The end of a toothed drive belt lies teeth down in a grooved steel block. Design the piece that holds it there.

1. Datum: middle of the belt's back, over the block's centre; mm.
2. The belt is 50 wide, and its back stands 4 above the block's face. The block is 60 along the belt and 74 across.
3. The block has M6 threads at 20 either way along the belt and 31 either way across.
4. Belt pull reaches 6.8 kN. Take the same force as the worst with which the teeth try to climb out.
5. A moving part passes 24 above the belt's back, and screw heads must fit below it.
6. The belt is released and clamped again whenever it is changed.
7. Four per robot, 320 a year, in oil mist.

What matters is that the plate stays flat between its screws, or the middle teeth lift first. The screws are 62 mm apart across the belt. With 6.8 kN spread over the belt's 50 mm, a plate 60 long and 10 thick bends to about 63 MPa; at 6 mm it would be about 175. I take 10 mm of S235, which leaves 14 mm above it for the heads.

The screws' own pull bends the plate too, as it rests on the belt alone. At the usual 10 N m an M6 pulls about 8.3 kN, and four would bend the plate to about 310 MPa, past the 235 at which S235 yields. So they are tightened to 3 N m only, with medium thread locker, each time the belt is clamped: that is about 10 kN in all, still above the 6.8, and about 93 MPa.

The outline is the block's own 60 x 74, so the belt is covered over the full length of the grooves. Four 6.6 mm clearance holes pass 2.7 mm outside the belt's edges. The plate is the same either way up.

The outline is laser-cut. The holes are narrower than the plate is thick, so they are drilled. Tumbling takes the edge off before it touches the belt, and zinc plating follows.

CAD program (CadQuery, mm):

```python
"""Clamp plate."""

import cadquery as cq

CLEAR = {3: 3.4, 4: 4.5, 5: 5.5, 6: 6.6, 8: 9, 10: 11, 12: 13.5, 16: 17.5, 20: 22}
CLAMP_L = 60
CLAMP_W = 74
CLAMP_PLATE_T = 10
CLAMP_SCREWS = [(x, y) for x in (-20, 20) for y in (-31, 31)]


def make_clamp_plate():
    return (
        cq.Workplane("XY")
        .rect(CLAMP_L, CLAMP_W)
        .extrude(CLAMP_PLATE_T)
        .faces(">Z")
        .workplane(origin=(0, 0, CLAMP_PLATE_T))
        .pushPoints(CLAMP_SCREWS)
        .hole(CLEAR[6])
    )


result = make_clamp_plate()
```
